A monitor is held on its stand's head by magnets that pull with about 130 N, and turns there by hand between landscape and portrait. This pad lies between the two: the head's aluminium face behind, the monitor's anodised back 1 mm in front. Measured from the turning centre, the head's face is 87 mm wide with 12 mm corners at the top, flat to 43.5 mm above and 82 mm below. A 38 mm cone stands at the centre and an M4 ball plunger 70 mm below it. A pull of 20 N on any edge of the 365 × 235 mm monitor must not tip it off. Indoor use, 20,000 a year.

PTFE slides on anodised aluminium with little friction: at about 0.1, 130 N and a mean radius near 45 mm, turning takes some 0.6 N m. The pad is knife cut from 1 mm self-adhesive sheet, which fills the gap exactly.

Its outline decides how well the monitor resists tipping, since the monitor tips over the pad's edge. It is 84 mm wide, so a pull at a side edge must reach 130 × 42 / (182.5 + 42) = 24 N.

Downward it runs 80 mm, almost to the end of the face. A forward pull at the top edge in landscape then takes 53 N; a pad reaching only 42 mm down would let go at 34 N.

The edges stay 1.5 mm inside the head's sides and top. Holes of 39 and 5 mm clear the cone and the plunger by 0.5 mm all round.

The part in FreeCAD (millimetres):

```python
"""Face pad. The slick face on which the display turns; it reaches down almost to the end of the head's face, so that a pull at the display's top does not peel it off."""

import FreeCAD as App
import Part
from FreeCAD import Vector

CONE_D = 38
PAD_W, PAD_L, PAD_R, PAD_T, PAD_PLAY = 84, 122, 10.5, 1, 1
DETENT_R = 70
DETENT_D = 4

pad = Part.makeBox(PAD_W, PAD_L, PAD_T, Vector(-PAD_W / 2, PAD_W / 2 - PAD_L, 0))
upright = [e for e in pad.Edges if e.BoundBox.ZLength > PAD_T / 2]
pad = pad.makeFillet(PAD_R, upright)

holes = [
    Part.makeCylinder((CONE_D + PAD_PLAY) / 2, PAD_T),
    Part.makeCylinder((DETENT_D + PAD_PLAY) / 2, PAD_T, Vector(0, -DETENT_R, 0)),
]

result = pad.cut(holes)
Part.show(result)
```
